Insulates and seals a wound door magnet and anchors its leads.

Datum: centre of the case mouth; x along, y inward, z up; mm.
- Case: z ±15.55, back y 19, end blocks from x ±69.
- E core, x ±52.5: z ±15.5, y 1.2–19. Pole tips at z ±4 and ±(10–14) reach y −1.5. Poles, sides and back stay bare; only poles may touch the armature.
- Bobbin: 116.5 × 19.4, corners R4, y 1.2–14.2; lug to x 67.4, z ±3.5, y 13.3–15.3.
- Pins Ø1.2: x 60.5 and 65.5, z 0, y 4.8–15.8; rear heads Ø2 × 0.5.
- Varistor Ø7 × 3.5: x 63, y 5.5, z 10; Ø0.6 legs to the pins.
- Leads Ø2.4, y 10.25: from the pins to x 61.75 and 64.25 at z −5.5, then free to bend.
- Grommet lip Ø12 × 1.8 inside the lower wall: x 61, y 10.25.
- −10 to +55 °C; 50,000 a year.

The core must seat on the case, so the resin stays back from it: 0.4 mm short of the case's back and of each end block. It is bakelite, cured from a weighed charge in a shut mould. The mould closes on the core's bare sides and poles, and 0.6° of draft lets the block out.

Ribs round the poles rise to y −1.2, which leaves the iron 0.3 mm proud. They hold a 0.4 mm land beside each pole and slope away at 40°, so no thin edge stands alone.

Two pockets open to the back and the end. One is 2.8 mm deep and clears the grommet's inner lip by about 1 mm. The other is 10 mm deep, so the leads leave the resin at z −5.5 and have room to bend while the magnet is slid into its case. Above that point the resin grips them and takes any pull off the solder.

CAD program (FreeCAD, mm):

```python
"""Potting."""

import math

import FreeCAD as App
import Part
from FreeCAD import Vector

LENGTH, DEPTH, WALL, EDGE_R = 170, 20.5, 1.5, 0.5
BLOCK_L, FILL_H = 16, 31                            # end blocks and magnet fill the channel's height
POT_PLAY = 0.4
INNER_D = DEPTH - WALL
MID_Y = DEPTH / 2
POLE_L, MIDDLE_POLE, OUTER_POLE, POLE_GAP, POLE_PROUD = 105, 8, 4, 6, 1.5
YOKE, SHOULDER_Y = 4.8, 1.2                         # the legs widen under the potting
OUTER_LEG_Z = MIDDLE_POLE / 2 + POLE_GAP            # the inner face of an outer leg
POLE_PITCH = OUTER_LEG_Z + OUTER_POLE / 2
POLES = ((-POLE_PITCH, OUTER_POLE), (0, MIDDLE_POLE), (POLE_PITCH, OUTER_POLE))
WINDOW_FLOOR = INNER_D - YOKE
BOBBIN_WALL, BOBBIN_FRONT, DRAFT = 0.9, SHOULDER_Y, 0.6
TUBE_L = POLE_L + 2.8
FLANGE_L, FLANGE_W, FLANGE_R = POLE_L + 11.5, 19.4, 4
LUG_END, LUG_W, LUG_T, GATE_STUB = 67, 7, 2, 0.4
BOBBIN_H = WINDOW_FLOOR - BOBBIN_FRONT
LUG_Y = WINDOW_FLOOR - BOBBIN_WALL
TERMINAL_D = 1.2
TERMINAL_L = 11
TERMINAL_HEAD, TERMINAL_HEAD_T = 2, 0.5
TERMINAL_X, TERMINAL_PITCH = 63, 5
VARISTOR_D, VARISTOR_T, VARISTOR_Y, VARISTOR_RISE = 7, 3.5, 5.5, 10
VARISTOR_LEG, VARISTOR_FOOT, VARISTOR_FOOT_Z = 0.6, 3, 0.87             # each foot laps its terminal
TERMINAL_XS = (TERMINAL_X - TERMINAL_PITCH / 2, TERMINAL_X + TERMINAL_PITCH / 2)
LEAD_D = 2.4
GROMMET_X, GROMMET_ROOM, GROMMET_ROOM_H = 61, 14, 2.8
LEAD_PITCH, LEAD_ROOM_X, LEAD_ROOM_Y, LEAD_ROOM_H = 2.5, 59.5, 7, 10
LEAD_XS = (TERMINAL_X - LEAD_PITCH / 2, TERMINAL_X + LEAD_PITCH / 2)
LEAD_EXIT_Z = LEAD_ROOM_H - FILL_H / 2
POT_L, POT_D = LENGTH - 2 * (BLOCK_L + POT_PLAY), INNER_D - POT_PLAY
RIB_L, RIB_H, RIB_LAND, RIB_SLOPE = 116, 1.2, 0.4, 40

ORIGIN = Vector(0, 0, 0)
X, Y, Z = Vector(1, 0, 0), Vector(0, 1, 0), Vector(0, 0, 1)


def round_edges(box, direction, radius):
    """The box with its four edges along the direction rounded."""
    edges = [e for e in box.Edges if abs(e.tangentAt(e.FirstParameter).dot(direction)) > 0.999]
    return box.makeFillet(radius, edges)


def rounded_rectangle(length, width, radius, z):
    x, y = length / 2 - radius, width / 2 - radius
    centres = ((x, y), (-x, y), (-x, -y), (x, -y))
    arcs = [
        Part.makeCircle(radius, Vector(cx, cy, z), Z, 90 * i, 90 * (i + 1))
        for i, (cx, cy) in enumerate(centres)
    ]
    edges = []
    for arc, following in zip(arcs, arcs[1:] + arcs[:1]):
        start = arc.valueAt(arc.LastParameter)
        end = following.valueAt(following.FirstParameter)
        edges += [arc, Part.makeLine(start, end)]
    return Part.Wire(edges)


def sloped_block(length, width, radius, height, slope):
    """A rounded block of the given size at its top, spreading toward its foot on the XY plane."""
    spread = height * math.tan(math.radians(slope))
    foot = rounded_rectangle(length + 2 * spread, width + 2 * spread, radius + spread, 0)
    top = rounded_rectangle(length, width, radius, height)
    return Part.makeLoft([foot, top], True, True)


def core_bar():
    """The core, its windows filled by the coil."""
    bar = Part.makeBox(
        POLE_L, INNER_D - SHOULDER_Y, FILL_H, Vector(-POLE_L / 2, SHOULDER_Y, -FILL_H / 2)
    )
    for z, width in POLES:
        bar = bar.fuse(
            Part.makeBox(
                POLE_L, POLE_PROUD + SHOULDER_Y, width,
                Vector(-POLE_L / 2, -POLE_PROUD, z - width / 2),
            )
        )
    return bar


def bobbin_outside():
    """The room that the wound bobbin takes, with the lug for the terminals."""
    lug = Part.makeBox(
        LUG_END - TUBE_L / 2, LUG_T, LUG_W, Vector(TUBE_L / 2, LUG_Y, -LUG_W / 2)
    )
    flange = Part.makeBox(
        FLANGE_L, BOBBIN_H, FLANGE_W, Vector(-FLANGE_L / 2, BOBBIN_FRONT, -FLANGE_W / 2)
    )
    return round_edges(flange, Y, FLANGE_R).fuse(round_edges(lug, Y, LUG_T / 2))


def make_terminal():
    chamfer = TERMINAL_D / 4
    shank_l = TERMINAL_L - chamfer
    head = Part.makeCylinder(TERMINAL_HEAD / 2, TERMINAL_HEAD_T, ORIGIN, -Y)
    shank = Part.makeCylinder(TERMINAL_D / 2, shank_l, ORIGIN, -Y)
    tip = Part.makeCone(
        TERMINAL_D / 2, TERMINAL_D / 2 - chamfer, chamfer, Vector(0, -shank_l, 0), -Y
    )
    return shank.fuse(tip).fuse(head).removeSplitter()


def make_varistor():
    leg_xs = (-TERMINAL_PITCH / 2, TERMINAL_PITCH / 2)
    varistor = Part.makeCylinder(
        VARISTOR_D / 2, VARISTOR_T, Vector(0, -VARISTOR_T / 2, VARISTOR_RISE), Y
    )
    legs = [
        Part.makeCylinder(
            VARISTOR_LEG / 2, VARISTOR_RISE - VARISTOR_FOOT_Z, Vector(x, 0, VARISTOR_FOOT_Z)
        )
        for x in leg_xs
    ]
    feet = [
        Part.makeCylinder(
            VARISTOR_LEG / 2, VARISTOR_FOOT, Vector(x, -VARISTOR_LEG, VARISTOR_FOOT_Z), Y
        )
        for x in leg_xs
    ]
    return varistor.fuse(legs).fuse(feet).removeSplitter()


def wound_core():
    """All that stands in the potting mould: core, wound bobbin, terminals, varistor and leads."""
    unit = core_bar().fuse(bobbin_outside())
    # the bobbin's gate leaves a stub on the lug
    unit = unit.fuse(
        Part.makeBox(2 * GATE_STUB, LUG_T, LUG_W, Vector(LUG_END - GATE_STUB, LUG_Y, -LUG_W / 2))
    )
    for x in TERMINAL_XS:
        unit = unit.fuse(make_terminal().translated(Vector(x, LUG_Y + LUG_T + TERMINAL_HEAD_T, 0)))
    unit = unit.fuse(make_varistor().translated(Vector(TERMINAL_X, VARISTOR_Y, 0)))
    for start, end in zip(TERMINAL_XS, LEAD_XS):
        sections = [
            Part.Wire(Part.makeCircle(LEAD_D / 2, Vector(start, MID_Y, 0))),
            Part.Wire(Part.makeCircle(LEAD_D / 2, Vector(end, MID_Y, LEAD_EXIT_Z))),
        ]
        unit = unit.fuse(Part.makeLoft(sections, True, True))
    return unit.removeSplitter()


def potting_outside():
    # The upper half is a wedge, stood up so that its height runs along Z
    inset = FILL_H / 2 * math.tan(math.radians(DRAFT))
    half = Part.makeWedge(
        -POT_L / 2, 0, -POT_D, -POT_D + inset, -POT_L / 2 + inset,
        POT_L / 2, FILL_H / 2, 0, 0, POT_L / 2 - inset,
    ).rotated(ORIGIN, X, 90)
    top_back_edge = max(half.Edges, key=lambda e: e.CenterOfMass.y + e.CenterOfMass.z)
    half = half.makeFillet(EDGE_R, [top_back_edge])
    pot = half.fuse(half.mirror(ORIGIN, Z)).removeSplitter()
    for z, width in POLES:
        rib = sloped_block(RIB_L, width + 2 * RIB_LAND, EDGE_R, RIB_H, RIB_SLOPE)
        pot = pot.fuse(rib.rotated(ORIGIN, X, 90).translated(Vector(0, 0, z)))
    # Open to the back: room for the grommet's inner lip, and for the leads to bend as the magnet goes in
    grommet_room = Part.makeBox(
        2 * GROMMET_ROOM, 2 * GROMMET_ROOM, GROMMET_ROOM_H,
        Vector(GROMMET_X - GROMMET_ROOM / 2, MID_Y - GROMMET_ROOM / 2, -FILL_H / 2),
    )
    grommet_room = round_edges(grommet_room, Z, GROMMET_ROOM / 2)
    lead_room = sloped_block(DEPTH, DEPTH, LEAD_D, LEAD_ROOM_H, DRAFT).translated(
        Vector(LEAD_ROOM_X + DEPTH / 2, LEAD_ROOM_Y + DEPTH / 2, -FILL_H / 2)
    )
    return pot.cut(grommet_room).cut(lead_room).removeSplitter()


result = potting_outside().cut(wound_core()).removeSplitter()
Part.show(result)
```
